Four of these fasten each hinge leaf to a softwood board on a folding soil bin, and at 2,560,000 a year they are set four at a time. Measured from the board's inner face, the wood ends at 19 mm and the steel leaf at 20.5 mm, both with 5.5 mm holes, and each rivet carries 100 N sideways where wood meets steel. Folding brings a second rivet face to face with this one, which leaves each of them 2 mm of height on the inner side; on the leaf there is a flat 12 mm across, over which a sliding part passes 1.3 mm away, and damp soil lies against the wood.

Softwood cannot back up the blow that a solid rivet needs, so this one is semi-tubular: only a 0.75 mm wall has to be rolled over, against the steel. It is cold headed from C10C wire and zinc plated against the damp.

The shank is 5 mm, which leaves 0.5 mm of room in the holes for four to enter at once. The 3.5 mm hollow stops at 19 mm, where wood meets leaf, so the solid shank takes the shear: 100 N over 19.6 mm² is about 5 MPa.

On the wood, the head is 11 mm across and bears on about 71 mm² round the hole. It is a low dome 1.5 mm high, so two facing heads keep 1 mm between them. The rolled tail measures 7.5 mm across, inside the flat, and stands 1 mm high, under the part that slides past.

CAD program (FreeCAD, mm):

```python
"""Rivet. As set: the head bears on the wood at z = 0, the tail is rolled over on the leaf at z = GRIP."""

import FreeCAD as App
import Part
from FreeCAD import Vector

BOARD_T = 19
RIVET_D = 5
HEAD_D, HEAD_H, HEAD_RIM, HEAD_ROUND, HEAD_ROOT = 11, 1.5, 0.7, 0.4, 0.2
HOLLOW_D = 3.5  # it ends at the leaf's underside, so that the solid shank takes the shear
ROLL_D = 1.5 * RIVET_D  # the tail, rolled over on the leaf
SHEET = 1.5
GRIP = BOARD_T + SHEET

r, hollow = RIVET_D / 2, HOLLOW_D / 2
wall, crown, rim = r - hollow, Vector(0, 0, -HEAD_H), Vector(HEAD_D / 2, 0, -HEAD_RIM)

# the head's dome is a sphere centred on the axis
rise = HEAD_H - HEAD_RIM
dome_r = (rim.x**2 + rise**2) / (2 * rise)
dome_mid = Vector(rim.x / 2, 0, -HEAD_H + dome_r - (dome_r**2 - (rim.x / 2) ** 2) ** 0.5)

roll_x = (hollow + ROLL_D / 2) / 2  # centre of the roll's section


def circle_edges(shape, radius, z):
    """The circular edge about the axis that starts at (radius, 0, z)."""
    start = Vector(radius, 0, z)
    return [
        e
        for e in shape.Edges
        if len(e.Vertexes) == 1 and e.Vertexes[0].Point.distanceToPoint(start) < 1e-4
    ]


shank_end = Vector(r, 0, GRIP)
roll_in = Vector(ROLL_D / 2 - wall, 0, GRIP)
roll_out = Vector(ROLL_D / 2, 0, GRIP)
hollow_end = Vector(hollow, 0, GRIP)

profile = Part.Wire(
    [
        Part.Arc(crown, dome_mid, rim).toShape(),
        Part.makeLine(rim, Vector(HEAD_D / 2, 0, 0)),
        Part.makeLine(Vector(HEAD_D / 2, 0, 0), Vector(r, 0, 0)),
        Part.makeLine(Vector(r, 0, 0), shank_end),
        Part.Arc(shank_end, Vector(roll_x, 0, GRIP + roll_x - r), roll_in).toShape(),
        Part.makeLine(roll_in, roll_out),
        Part.Arc(roll_out, Vector(roll_x, 0, GRIP + roll_x - hollow), hollow_end).toShape(),
        Part.makeLine(hollow_end, Vector(hollow, 0, BOARD_T)),
        Part.makeLine(Vector(hollow, 0, BOARD_T), Vector(0, 0, BOARD_T)),
        Part.makeLine(Vector(0, 0, BOARD_T), crown),
    ]
)
rivet = Part.Face(profile).revolve(Vector(0, 0, 0), Vector(0, 0, 1), 360)
rivet = rivet.makeFillet(HEAD_ROUND, circle_edges(rivet, HEAD_D / 2, -HEAD_RIM))
rivet = rivet.makeFillet(HEAD_ROOT, circle_edges(rivet, r, 0))

result = rivet
Part.show(result)
```
